This part is the fixed jaw of a breaker's upper cable terminal, and passes the current on to the trip coil.

Positions are in mm from the point where the screw's axis meets the jaw's rear face.

- A stranded conductor, up to 50 mm² and about 9 across, comes down from above and is pulled against the rear face. An M6 screw pushes on the front: 3.5 Nm, about 2,900 N.
- The clamp's cage slides round the jaw; it is 12.5 wide inside.
- Case slots, 12 wide, hold the jaw: one 5.5 to 6.7 below, 1.7 thick, and one starting 6.8 above, leaning 45° forward, 2.7 deep.
- The coil's 1.6 wire points up, 12.3 forward and 7.8 to the right (seen from the front), and ends 7.9 below.
- Keep clear of the coil's sleeve (7.6 across, centred 9.3 forward, top 9.5 below), the yoke 10.6 below, and a case wall 11.2 to the side.
- 10 A continuous.
- 400,000 a year.

Clamp jaw and coil connection are one piece of copper, stamped from 1.52 mm strip, bent and tinned. That saves a joint in the current path.

**Jaw.** It is 11.8 mm wide, so it backs a 9 mm conductor fully and still slides past the cage's 12.5. Two ridges, 0.4 mm high and 6 mm apart, run across the conductor and bite into its strands. The upper end leans 45° forward into its slot, so no edge faces the strands as they come in.

**Shelf.** Below the clamp the strip bends forward. The sleeve's top stands higher than the shelf's underside, so a full-width shelf would hit it. I narrow the shelf to an arm 5.6 mm wide, which passes 1.2 mm beside the sleeve.

**Coil joint.** The wire comes up through a 1.7 mm hole and is brazed. Beside the hole (5.6 − 1.7) × 1.52 = 5.9 mm² remain, which is 1.7 A/mm² at 10 A.

The part in build123d (millimetres):

```python
"""Upper tongue.

x points forward, y up, and z to the left as seen from the front. The brief's datum lies at (23, 80, 0).
"""

from math import atan2, cos, degrees, dist, hypot, radians, sin, tan
from build123d import *

def polar(r, angle, centre=(0, 0)):
    return centre[0] + r * cos(radians(angle)), centre[1] + r * sin(radians(angle))


def heading(a, b):
    return degrees(atan2(b[1] - a[1], b[0] - a[0]))


DRAFT = 0.6
SCREW_V = 80
TONGUE_U, TONGUE_T, TONGUE_R, TONGUE_HALF, TONGUE_TOP, TONGUE_TIP = 23, 1.52, 1.3, 5.9, 86.8, 2.6  # its tip is bent forward into a slot of the roof
RIDGE_L, RIDGE_W, RIDGE_H, RIDGE_V = 8, 1.9, 0.4, 3  # two ridges across the tongue bite the conductor
TONGUE_MID = TONGUE_U + TONGUE_T / 2
LEAD_Z = -7.8
SHELF_Z = (LEAD_Z - 2.8, LEAD_Z + 2.8)
SHELF_U = 27.9
SHELF_V = 70.8
SHELF_TOP = 73.2
LEAD_HOLE = 1.7
LEAD_TOP = (35.3, 72.1)
UPPER_LINE = [polar(TONGUE_TIP, 45, (TONGUE_MID, TONGUE_TOP)), (TONGUE_MID, TONGUE_TOP), (TONGUE_MID, SHELF_V), (38.2, SHELF_V)]
CUT = Mode.SUBTRACT


def turn_at(a, b, c):
    return (heading(b, c) - heading(a, b) + 180) % 360 - 180


def outline(*corners):
    """A face through corners (x, y) or (x, y, radius)."""
    marks = []
    for a, b, c in zip(corners[-1:] + corners[:-1], corners, corners[1:] + corners[:1]):
        r, turn = b[2] if len(b) > 2 else 0, turn_at(a, b, c)
        back, inward = r * tan(radians(abs(turn) / 2)), heading(a, b) + turn / 2 + (90 if turn > 0 else -90)
        marks.append([polar(back, heading(b, a), b), polar(hypot(r, back) - r, inward, b), polar(back, heading(b, c), b)])
    arcs = [Edge.make_three_point_arc(*m) for m in marks if dist(m[0], m[2]) > 1e-6]
    lines = [Edge.make_line(m[2], n[0]) for m, n in zip(marks, marks[1:] + marks[:1]) if dist(m[2], n[0]) > 1e-6]
    face = Face(Wire.combine(lines + arcs)[0])
    return face if face.normal_at().Z > 0 else -face


def rect(x0, y0, x1, y1, r=0):
    return outline((x0, y0, r), (x1, y0, r), (x1, y1, r), (x0, y1, r))


def centred(width, height):
    return rect(-width / 2, -height / 2, width / 2, height / 2)


def disc(centre, r):
    return Face(Wire.make_circle(r, Plane(origin=(*centre, 0))))


def band(line, t, r=0):
    """The edge-on face of a strip t thick along a middle line, with inner bend radius r."""
    turns = [0] + [turn_at(*line[i - 1:i + 2]) for i in range(1, len(line) - 1)] + [0]
    ways = [heading(*line[:2])] + [heading(a, b) for a, b in zip(line, line[1:])]
    left, right = ([(*polar(t / 2 / cos(radians(turn / 2)), way + turn / 2 + 90 * side, p), (r + t * (turn * side < 0)) if r and turn else 0)
                    for p, way, turn in zip(line, ways, turns)] for side in (1, -1))
    return outline(*left, *right[::-1])


def prism(face, z0, z1, lean=DRAFT):
    """The face extruded from z0 to z1, narrowing toward z1 by the draft."""
    solid = Solid.extrude(Pos(Z=z0) * face, (0, 0, z1 - z0))
    sides = [f for f in solid.faces() if abs(f.normal_at().Z) < 0.5]
    return solid.draft(sides, Plane((0, 0, z0), z_dir=(0, 0, z1 - z0)), lean) if lean else solid


def slab(face, z0, z1):
    return prism(face, z0, z1, 0)


def along_u(v):
    return Plane((0, v, 0), x_dir=(0, 1, 0), z_dir=(1, 0, 0))


def along_v(u):
    return Plane((u, 0, 0), x_dir=(1, 0, 0), z_dir=(0, 1, 0))


def ridges(v, u):
    """Embossed backward from the face of a tongue that lies at u."""
    return [along_u(v + side * RIDGE_V) * prism(centred(RIDGE_W + 2 * RIDGE_H, RIDGE_L + 2 * RIDGE_H), u, u - RIDGE_H, 45) for side in (1, -1)]


with BuildPart() as tongue:
    add(slab(band(UPPER_LINE, TONGUE_T, TONGUE_R), SHELF_Z[0], TONGUE_HALF))
    add([slab(rect(20, SHELF_TOP, 28, 90), -12, -TONGUE_HALF), slab(rect(SHELF_U, 68, 40, 73), SHELF_Z[1], 6)], mode=CUT)
    add(along_v(LEAD_TOP[0]) * slab(disc((0, -LEAD_Z), LEAD_HOLE / 2), 68, 73), mode=CUT)
    add(ridges(SCREW_V, TONGUE_U))
    add(ridges(SCREW_V, TONGUE_U + TONGUE_T), mode=CUT)

result = tongue.part
```
